This fitting sits on the top of a fuse holder's 24 mm insulating tube, and it is also what the line worker's hookstick grabs: a finger of up to 16 mm that pulls with up to 200 N in front of the tube. With the tube's upper end as datum, the tube is turned to 22.85 mm over its last 31.5 mm, the fuse link's 19 mm button is clamped 20 mm above by a cap with an M22 x 1.5 thread, and the link's 9 mm sheath passes down the middle. As the holder swings shut, the fitting enters a 34 mm gap between two guide bars and must stop against an 8 mm crossbar, whose axis then lies 27 mm behind the tube's axis and 17 mm below the datum, after 1 to 2 mm of overtravel. It works outdoors and is needed 30,000 times a year.

Socket, thread, pull ring and stop in one piece suggest a casting, so I sand cast it in brass, parted in the plane of the ring, and turn neck and bores.

- **Barrel:** 28.5 mm, with a 30 mm band at its mouth, which passes the 34 mm gap. The socket is 23 mm by 31 mm deep and leaves room for adhesive; cross holes of 3 mm take locking pins.
- **Neck:** 10 mm of M22 x 1.5 above an 18 mm relief. The 12.7 mm bore passes the sheath, and the button rests on the end face.
- **Ring:** 32 mm inside for the 16 mm finger, 41 mm outside, 6 mm thick, centred 49 mm ahead of the tube's axis. Taken as a free ring, 200 N bends it with 200 × 18.25/π = 1.16 N m. Drafted and rounded, its section has a modulus of 14.6 mm³, which makes about 80 MPa, and with the ring's curvature about 87 MPa at its inside, against some 80 MPa yield: as drawn, the ring can bend for good. Before it is made, its outside must grow from 41 to 44 mm; 1.21 N m on 27.9 mm³ is then about 43 MPa, and 49 MPa at the inside. A 3 mm web with thicker rims ties it to the barrel.
- **Bumper:** 8 mm wide, it reaches 21.2 mm behind the axis and meets the crossbar after about 1.6 mm.

The part in CadQuery (millimetres):

```python
"""Upper ferrule. The origin is on the axis at the socket's mouth, 31 mm below the tube's upper end; +x points ahead."""

from math import cos, hypot, radians, sin
import cadquery as cq

CAST_DRAFT = 1.5
JOURNAL_END = 37
TUBE_FOOT = 17.5
TUBE_L = 230.5
TUBE_SEAT_D = 23
BORE = 12.7
FERRULE_D, PIN_D, PIN_OFF = 28.5, 3, 11.5
UPPER_Z, UPPER_L, UPPER_PIN_Z, UPPER_PIN, PIN_BOSS_D = 217, 36, 7.5, 22, 9
NECK_D, NECK_L, BAND_D, BAND_H = 18, 5, 30, 12.5
THREAD_D = 22
THREAD_L = 10
RING, RING_D, RING_BORE, RING_T, WEB_T, RIM_W = (49, -3.5), 41, 32, 6, 3, 3
WEB = [(11, 1.5), (32, 0.5), (36, 9.5), (14, 35), (11, 35)]
BUMPER, BUMPER_R, BUMPER_W = [(-13, 9), (-13, 17), (-21.2, 16), (-21.2, 10.5)], 1.5, 8  # meets the crossbar and ends the overtravel
NECK_TOP = UPPER_L + NECK_L + THREAD_L
SOCKET_DEPTH = TUBE_FOOT + TUBE_L - UPPER_Z
PINS = [(-PIN_OFF, UPPER_PIN_Z), (PIN_OFF, UPPER_PIN_Z)]


def step(point, length, angle):
    """The point that lies a length away in the side view, at an angle from +x toward +z."""
    return point[0] + length * cos(radians(angle)), point[1] + length * sin(radians(angle))


def band(a, b, t):
    """The edge view of a strip of thickness t along a middle line."""
    du, dv = b[0] - a[0], b[1] - a[1]
    k = t / 2 / hypot(du, dv)
    u, v = -dv * k, du * k
    corners = [(a[0] - u, a[1] - v), (b[0] - u, b[1] - v), (b[0] + u, b[1] + v), (a[0] + u, a[1] + v)]
    return cq.Workplane("XZ").polyline(corners).close()


def drafted(profile, depth, angle=CAST_DRAFT):
    """A cast feature on both sides of the parting, y = 0."""
    return profile.extrude(depth, taper=angle).mirror("XZ", union=True)


def upper_casting():
    """The barrel with its pull ring, without neck and bore."""
    part = (
        cq.Workplane("XZ")
        .polyline([(0, -1.5), (BAND_D / 2, 0.5), (BAND_D / 2, BAND_H), (FERRULE_D / 2, BAND_H + 1), (FERRULE_D / 2, UPPER_L), (0, UPPER_L)])
        .close()
        .revolve(360, (0, 0, 0), (0, 1, 0))
        .faces(">Z").edges().fillet(2)
        .edges("%CIRCLE").edges("<Z").fillet(1)
    )
    part = part.union(drafted(cq.Workplane("XZ").polyline(WEB).close(), WEB_T / 2))
    bumper = cq.Sketch().polygon(BUMPER + BUMPER[:1]).vertices("<X").fillet(BUMPER_R).reset()
    part = part.union(drafted(cq.Workplane("XZ").placeSketch(bumper), BUMPER_W / 2))
    for a, b, inward in ((WEB[0], WEB[1], 90), (WEB[2], WEB[3], 220)):
        part = part.union(drafted(band(step(a, 1.2, inward), step(b, 1.2, inward), RIM_W), RING_T / 2 - 0.5, 5))
    for pin in PINS:
        part = part.union(drafted(cq.Workplane("XZ").center(*pin).circle(PIN_BOSS_D / 2), UPPER_PIN / 2, 3))
    section = [
        (RING_BORE / 2, 0),
        (RING_BORE / 2 + 0.3, -RING_T / 2),
        (RING_D / 2 - 0.3, -RING_T / 2),
        (RING_D / 2, 0),
        (RING_D / 2 - 0.3, RING_T / 2),
        (RING_BORE / 2 + 0.3, RING_T / 2),
    ]
    ring = (
        cq.Workplane("XY", origin=(RING[0], 0, RING[1]))
        .polyline(section)
        .close()
        .revolve(360, (0, 0, 0), (0, 1, 0))
        .faces("<Y or >Y").edges().fillet(1.5)
    )
    return part.union(ring)


neck = (
    cq.Workplane("XY", origin=(0, 0, UPPER_L))
    .circle(NECK_D / 2)
    .extrude(NECK_L)
    .faces(">Z")
    .workplane()
    .circle(THREAD_D / 2)
    .extrude(THREAD_L)
    .faces(">Z").edges().chamfer(1)
)
socket = cq.Workplane("XY", origin=(0, 0, SOCKET_DEPTH)).circle(TUBE_SEAT_D / 2).extrude(-UPPER_L)
bore = cq.Workplane("XY").circle(BORE / 2).extrude(2 * NECK_TOP, both=True)
pins = cq.Workplane("XZ").pushPoints(PINS).circle(PIN_D / 2).extrude(4 * JOURNAL_END, combine=False).translate((0, 2 * JOURNAL_END, 0))

result = upper_casting().union(neck).cut(socket).cut(bore).cut(pins)
```
